A slit steel collet, 16.98 mm outside with a 1.5 mm wall, must be squeezed onto a 14 mm servo motor shaft so that it carries 3.82 N·m at up to 5,000 rpm. Measured from the hub's shoulder, the collet is 9 mm long and the motor's boss begins at 10.5; the room round it is 42 mm across at its narrowest. The only access is a plugged port, 8.5 mm across, whose line passes 12 mm from the axis at 4.5 mm from the shoulder, square to the shaft. At the same station the collet has a 2.3 mm hole for a 2 mm pin, in line with its slit. The clamp must add little unbalance; 5,000 are needed a year.

The port's line sets the layout: one M4 screw, 12 mm off the axis, across a 1.5 mm slit. The collar is turned from C45, 36 mm across and 9 mm wide. It fills the collet's length, stays 1.5 mm off the motor's boss and clears the room by 3 mm. The screw's head is sunk in a counterbore and stays inside the 36 mm circle.

Opposite the slit a flat cuts the ring's depth from 9.5 to 7 mm, so the collar bends there when the screw pulls. The flat also balances the slit's side. A 4.6 mm hole at a radius of 13.5 mm balances the counterbore.

A pin pressed in from the flat enters the collet's hole, so the collar cannot slide off or turn before the motor is fitted, and the slits stay in line. The estimated grip is 19 N·m, to be tested on the first parts.

CAD program (build123d, mm):

```python
"""Clamp collar. The flat opposite the screw lets the collar bend; it and the hole opposite the counterbore balance it."""

from math import cos, hypot, radians, sin
from build123d import *

CLEARANCE = {2.5: 2.9, 3: 3.4, 4: 4.5, 5: 5.5, 6: 6.6}
LEAD_IN, EDGE_BREAK = 0.5, 0.3
CLAMP_OFFSET = 12
COLLET_D = 17
COLLAR_D, COLLAR_W, COLLAR_SLIT, COLLAR_FLAT = 36, 9, 1.5, 15.5  # 1.5 clear of the motor's boss
COLLAR_PIN_D = 2
CLAMP_SCREW = 4
CLAMP_SEAT = 5
CLAMP_SEAT_D = 7.4
COLLAR_HOLE_D, COLLAR_HOLE_R, COLLAR_HOLE_ANGLE = 4.6, 13.5, 260  # balances the screw's counterbore
DOWN = (Align.CENTER, Align.CENTER, Align.MAX)


def polar(radius, angle):
    return radius * cos(radians(angle)), radius * sin(radians(angle))


def chamfered(corners):
    """(diameter, z) points of a turned outline; a third number in a corner is its chamfer."""
    points = []
    for k, (d, z, *chamfer) in enumerate(corners):
        if not chamfer:
            points.append((d, z))
            continue
        for near in (corners[k - 1], corners[(k + 1) % len(corners)]):
            share = chamfer[0] / hypot((near[0] - d) / 2, near[1] - z)
            points.append((d + (near[0] - d) * share, z + (near[1] - z) * share))
    return points


def half_section(outside, bore=None):
    """The section of a turned piece; outside and bore are both listed from front to rear."""
    bore = bore or [(0, outside[0][1]), (0, outside[-1][1])]
    with BuildSketch(Plane.XZ) as section:
        Polygon(*[(d / 2, z) for d, z in chamfered(outside + bore[::-1])], align=None)
    return section.sketch


def blind_hole(d, depth):
    Cylinder(d / 2, depth, align=DOWN, mode=Mode.SUBTRACT)


COLLAR_OUTSIDE = [(COLLAR_D, 0, EDGE_BREAK), (COLLAR_D, COLLAR_W, EDGE_BREAK)]
COLLAR_BORE = [(COLLET_D, 0, LEAD_IN), (COLLET_D, COLLAR_W, LEAD_IN)]
COLLAR_HOLE_SPOT = polar(COLLAR_HOLE_R, COLLAR_HOLE_ANGLE)

with BuildPart() as collar:
    revolve(half_section(COLLAR_OUTSIDE, COLLAR_BORE), Axis.Z)
    split(bisect_by=Plane.YZ.offset(COLLAR_FLAT), keep=Keep.BOTTOM)
    Box(COLLAR_D, COLLAR_SLIT, COLLAR_W, align=(Align.MAX, Align.CENTER, Align.MIN), mode=Mode.SUBTRACT)
    with Locations(Plane((-CLAMP_OFFSET, COLLAR_D / 2, COLLAR_W / 2), z_dir=(0, 1, 0))):
        blind_hole(CLAMP_SEAT_D, COLLAR_D / 2 - CLAMP_SEAT)
        blind_hole(CLEARANCE[CLAMP_SCREW], COLLAR_D / 2)
        blind_hole(CLAMP_SCREW, COLLAR_D)
    with Locations(Plane((COLLAR_FLAT, 0, COLLAR_W / 2), z_dir=(1, 0, 0))):
        blind_hole(COLLAR_PIN_D, COLLAR_FLAT)
    with Locations(COLLAR_HOLE_SPOT):
        Hole(COLLAR_HOLE_D / 2)

result = collar.part
```
